Two half axles of a model rover meet inside a frame, and this part makes them one shaft. Fifteen thousand are needed a year.

All positions are from the middle of the frame:
- The axles are cross-shaped: 4.7 mm over the ribs, which are 1.8 mm thick. Their inner ends stand 4.1 mm out on each side.
- The frame's side bars have their inner faces 12.1 mm out. Round each axle's hole, these faces have a recess 6.2 mm wide that is open at the bottom. The part turns between them, and must keep the shaft in place lengthwise to within half a millimetre.
- It passes on rotation from one wheel to the other.
- When a hand presses on the chassis, each axle tries to tilt in it with up to about 300 N mm.
- Axles are pushed in and pulled out by hand, many times, yet a wheel must not fall off when the model is lifted.

The part has two jobs that conflict: bearing the tilt needs a stiff socket, and gripping needs a springy one. So each socket is stiff at its mouth and springy at its floor.

The coupler is an acetal tube, 7.2 mm across and 23.8 mm long, which leaves about 0.4 mm of float between the side bars. Each cross-shaped socket is 7.8 mm deep with 0.1 mm of play. At its mouth a closed ring 2 mm long stays stiff. So short a ring can't hold the tilt alone: the axle bears on it and, about 6 mm further in, on the springy end, with some 50 N at each. The axle therefore tilts a little more than in a socket that is closed all along.

At the floor, two jaws 3 mm long press on one pair of ribs, 0.07 mm tight. A window 1.3 mm wide, from the ring nearly to the middle, lets them spring. The estimated grip is 18 N, to be tested. The price is that an axle must be pushed right home before it holds.

A 1.2 mm web between the two windows ties the halves together.

It is injection moulded: a slide cores each socket, and blades on both plates form the windows. They shut against these cores and, past the cores' tips, against each other.

CAD program (build123d, mm):

```python
"""Axle coupler. Keys two wheel axles together, and locates them between the side bars of the frame. Its jaws grip at the floor of each socket;
a window from the mouth ring to the middle web lets them spring."""

from build123d import *

PITCH = 8
THICK = 7.8  # of a beam, along its holes
SHANK_D = 4.7  # pins and axles run in a hole with 0.2 of play
END_GAP = PITCH - THICK  # an element is this much shorter than its pitches
LEAD_IN = 0.3
DRAFT = 0.5
SLOT_W = 1.3
AXLE_RIB = 1.8
AXLE_ROOT_R = 0.3
BORE_MOUTH_D = SHANK_D + 2 * LEAD_IN
BORE_PLAY = 0.1  # everywhere but at the jaws
GRIP_RAMP = 0.6
BUSH_D = 7.2
COUPLER_GRIP = 0.07  # its jaws are tied at both ends, and so are stiffer
COUPLER_GRIP_L = 3  # from the floor of a socket: the jaws keep away from the mouth ring, which can't spring
COUPLER_RING = 2  # the closed mouth bears the axle's tilt, together with the floor end
COUPLER_WEB = 1.2  # between the two windows
AXLE_IN = (PITCH + END_GAP) / 2  # inner end of a wheel axle
FROM_BASE = (Align.CENTER, Align.CENTER, Align.MIN)


def cross_section(play=0):
    """The standard cross axle's section, or a bore that is so much larger."""
    with BuildSketch() as cross:
        Rectangle(PITCH, AXLE_RIB + play)
        Rectangle(AXLE_RIB + play, PITCH)
        fillet(cross.vertices().sort_by_distance((0, 0, 0))[:4], AXLE_ROOT_R - play / 2)
        Circle((SHANK_D + play) / 2, mode=Mode.INTERSECT)
    return cross.sketch


def cross_bore(depth, grip, jaw_length, jaw_start=0, both_ways=False):
    """A bore for a cross axle, from z = 0 up, with a lead-in where the axle enters. Its two jaws face each other along x, and are ramped at their ends."""
    section, tight, clear = cross_section(BORE_PLAY), (SHANK_D - grip) / 2, SHANK_D / 2 + BORE_PLAY
    with BuildPart() as jaws:
        with BuildSketch(Plane.XZ):
            Polygon((clear, 0), (clear, jaw_length), (tight, jaw_length - GRIP_RAMP), (tight, GRIP_RAMP), align=None)
        revolve(axis=Axis.Z)
        Box(PITCH, AXLE_RIB + 2 * LEAD_IN, jaw_length, align=FROM_BASE, mode=Mode.INTERSECT)
    with BuildPart() as bore:
        extrude(section, amount=depth)
        with Locations((0, 0, jaw_start)):
            add(jaws.part, mode=Mode.SUBTRACT)
        with Locations([Plane.XY, Plane.YX.offset(-depth)] if both_ways else [Plane.XY]):
            Cone(BORE_MOUTH_D / 2, AXLE_RIB / 2, 2 * LEAD_IN, align=FROM_BASE)
    return bore.part


end = (3 * PITCH - END_GAP) / 2
depth, window = end - AXLE_IN, (COUPLER_WEB / 2, end - COUPLER_RING)
bore = cross_bore(depth, COUPLER_GRIP, depth, jaw_start=depth - COUPLER_GRIP_L)
with BuildPart() as coupler:
    Cylinder(BUSH_D / 2, 2 * end, rotation=(0, 90, 0))
    chamfer(coupler.edges().filter_by(GeomType.CIRCLE), LEAD_IN)
    with PolarLocations(0, 2):
        with Locations(Plane.YZ.offset(-end)):
            add(bore, mode=Mode.SUBTRACT)
    with BuildSketch():
        with PolarLocations(sum(window) / 2, 2):
            SlotOverall(window[1] - window[0], SLOT_W)
    extrude(amount=THICK / 2, both=True, taper=-DRAFT, mode=Mode.SUBTRACT)

result = coupler.part
```
